A robot arm stands on a tubular column, and this plate joins the two. Datum: column axis and the plate's top.

- Above: a flat foot 320 square, open below over a 280 circle. In that room a grease tube runs 5 above the plate, over one of the M10 screws. Four M16 screws on a 260 square reach 21 down. Two 12 mm pins, at (140, 98) and (−140, −98), are pressed into the plate.
- Below: column 155.85 outside and 110 inside, with eight M10 threads, 21 deep, on a 133 circle, the first 22.5° from x. The plate must centre on its outside.
- A pressure switch with thread M10 × 1 hangs at (60, −105).
- Two sheet shelves are welded underneath later.

An emergency stop tilts the joint with 2,060 N m. The plate also closes the foot's air-purged room. 300 a year, painted.

Thickness comes from what has to sit inside the plate. The column's seat takes 3 mm from below, and the M10 heads take 10.5 mm from above: standing proud, one would hit the grease tube. With 20 mm of plate, 6.5 mm stays under the heads, and the M16 threads get 1.25 diameters.

Strength is not the limit. A tilt toward a corner is the worst: one foot screw pulls 2,060/0.368 = 5.6 kN at 106 mm from the column's edge; over the corner's section of 310 × 20 mm that is 29 MPa.

S235 suits the welded shelves. The blank is laser cut to 330 mm square, 5 mm beyond the foot on each side, with 14 mm corners. Milling adds the 156 mm seat, the counterbores and edges broken by 0.4 mm. The pin holes are reamed 0.03 mm under size and stop at 14 mm, which sets how far the pins stand out.

The model, in build123d:

```python
"""Robot plate. The column's axis is x = y = 0. z = 0 is the plate's underside; its top, the brief's datum, is z = 20."""

"""broken: the sides, "+Z" or "-Z", on which the outline's edge is broken."""

import math
from typing import NamedTuple
from build123d import *

LEAD = 0.5
PIN_PRESS = 0.03
EDGE_BREAK = 0.4
PITCH = {3: 0.5, 4: 0.7, 5: 0.8, 6: 1, 8: 1.25, 10: 1.5, 12: 1.75, 16: 2}
CLEAR = {3: 3.4, 4: 4.5, 5: 5.5, 6: 6.6, 8: 9, 10: 11, 12: 13.5, 16: 18.5}  # clearance holes
SINK = {3: 6, 4: 8, 5: 10, 6: 12, 8: 15, 10: 18, 12: 20, 16: 30}  # counterbores and spot faces
RAMP_ANGLE = 30
PLATE_W, PLATE_T, PLATE_RECESS = 330, 20, 3
SWITCH_AT = (60, -105)
COLUMN_D = 156
COLUMN_PCD = 133
FOOT_R = 14
FOOT_BOLTS, DOWELS, DOWEL_D = 260, ((140, 98), (-140, -98)), 12
DOWEL_DEEP = 14
PLUG_D = 10
PLUG_PITCH = 1
WAYS = {"+X": (1, 0, 0), "-X": (-1, 0, 0), "+Y": (0, 1, 0), "-Y": (0, -1, 0), "+Z": (0, 0, 1), "-Z": (0, 0, -1)}
CENTRE = [(0, 0)]
BOTH_SIDES = ("-Z", "+Z")


def face(way, x=0, y=0, z=0, along=None):
    """The plane through a point that looks along an axis."""
    return Plane((x, y, z), x_dir=WAYS[along or ("+Y" if way[1] == "X" else "+X")], z_dir=WAYS[way])


def polar(r, angle, about=(0, 0)):
    return about[0] + r * math.cos(math.radians(angle)), about[1] + r * math.sin(math.radians(angle))


def ring(pcd, n, start=None):
    """A bolt circle; without a start it straddles the X axis."""
    return [polar(pcd / 2, (180 / n if start is None else start) + k * 360 / n) for k in range(n)]


def grid(dx, dy, nx=2, ny=2, about=(0, 0)):
    return [(about[0] + (i - (nx - 1) / 2) * dx, about[1] + (j - (ny - 1) / 2) * dy) for i in range(nx) for j in range(ny)]


class Cut(NamedTuple):
    """A machined feature. The plane looks out of the metal.
    face: all above the plane between two corners goes; seat: a bore that fits, with a lead-in; ramp: a longer lead-in for an O-ring; pocket: a round recess; spigot: one that leaves its core standing;
    back: a ring taken off behind a flange; drill, ream, tap: holes; point: a blind hole that ends in the drill's point; sink: a countersink of 90 degrees. cored: what is open before the cut, or for spigot and back the core that stays."""
    kind: str
    plane: Plane
    at: list
    d: float
    depth: float
    cored: float = 0
    pitch: float = 0


def tap_drill(cut):
    """Pitch, and diameter and depth of the drilled hole."""
    pitch = cut.pitch or PITCH[cut.d]
    return pitch, (round(cut.d - pitch + 0.01, 1) if cut.d < 14 else round(2 * (cut.d - pitch)) / 2), cut.depth + 2.5 * pitch


def bolt_holes(plane, at, m, depth, sink=0):
    """Clearance holes, with counterbores if they are sunk."""
    return [Cut("pocket", plane, at, SINK[m], sink)] * bool(sink) + [Cut("drill", plane.offset(-sink), at, CLEAR[m], depth - sink)]


def machine(cuts):
    """Takes the features off the part that is being built."""
    for cut in cuts:
        if cut.kind == "face":
            (x0, y0), (x1, y1) = cut.at
            with Locations(cut.plane.location * Pos(x0, y0)):
                Box(x1 - x0, y1 - y0, cut.depth, align=Align.MIN, mode=Mode.SUBTRACT)
            continue
        r = cut.d / 2
        if cut.kind == "tap":
            _, d, depth = tap_drill(cut)
            side = [(r, 0), (r, -cut.depth), (d / 2, -cut.depth), (d / 2, -depth), (0, -depth)]
        elif cut.kind == "seat":
            side = [(r + LEAD, 0), (r, -LEAD), (r, -cut.depth), (0, -cut.depth)]
        elif cut.kind == "ramp":
            side = [(r + cut.depth * math.tan(math.radians(RAMP_ANGLE)), 0), (r, -cut.depth), (0, -cut.depth)]
        elif cut.kind == "spigot":
            side = [(r, 0), (r, -cut.depth), (cut.cored / 2, -cut.depth), (cut.cored / 2, -LEAD), (cut.cored / 2 - LEAD, 0)]
        elif cut.kind == "back":
            side = [(r, 0), (r, -cut.depth), (cut.cored / 2, -cut.depth), (cut.cored / 2, 0)]
        elif cut.kind == "point":
            side = [(r, 0), (r, -cut.depth), (0, -cut.depth - r / math.tan(math.radians(59)))]
        elif cut.kind == "sink":
            side = [(r, 0), (0, -r)]
        else:
            side = [(r, 0), (r, -cut.depth), (0, -cut.depth)]
        with Locations(*[cut.plane.location * Pos(*p) for p in cut.at]):
            add(spun(side if cut.kind in ("spigot", "back") else [(0, 0), *side]), mode=Mode.SUBTRACT)


def spun(points):
    """The solid of revolution about Z of an outline (r, z)."""
    with BuildPart() as part:
        with BuildSketch(Plane.XZ):
            with BuildLine():
                Polyline(*points, close=True)
            make_face()
        revolve(axis=Axis.Z)
    return part.part


def slab(width, height, radius=0, at=(0, 0)):
    with BuildSketch() as sketch:
        with Locations(at):
            RectangleRounded(width, height, radius) if radius else Rectangle(width, height)
    return sketch.sketch


def tapped(thickness, at, m, pitch=0):
    return Cut("tap", face("+Z", z=thickness), at, m, thickness, pitch=pitch)


PLATE_BOLTS = tapped(PLATE_T, grid(FOOT_BOLTS, FOOT_BOLTS), 16)
ROBOT_PLATE_CUTS = [Cut("seat", face("-Z"), CENTRE, COLUMN_D, PLATE_RECESS), *bolt_holes(face("+Z", z=PLATE_T), ring(COLUMN_PCD, 8), 10, PLATE_T - PLATE_RECESS, 10.5),
                    Cut("ream", face("+Z", z=PLATE_T), list(DOWELS), DOWEL_D - PIN_PRESS, DOWEL_DEEP), tapped(PLATE_T, [SWITCH_AT], PLUG_D, PLUG_PITCH), PLATE_BOLTS]


def robot_plate_blank():
    return slab(PLATE_W, PLATE_W, FOOT_R)


blank = robot_plate_blank()
thickness = PLATE_T
cuts = ROBOT_PLATE_CUTS
broken = BOTH_SIDES

with BuildPart() as part:
    extrude(blank, amount=thickness, dir=(0, 0, 1))
    for side in broken:
        chamfer(part.faces().sort_by(Axis((0, 0, 0), WAYS[side]))[-1].outer_wire().edges(), EDGE_BREAK)
    machine(cuts)

result = part.part
```
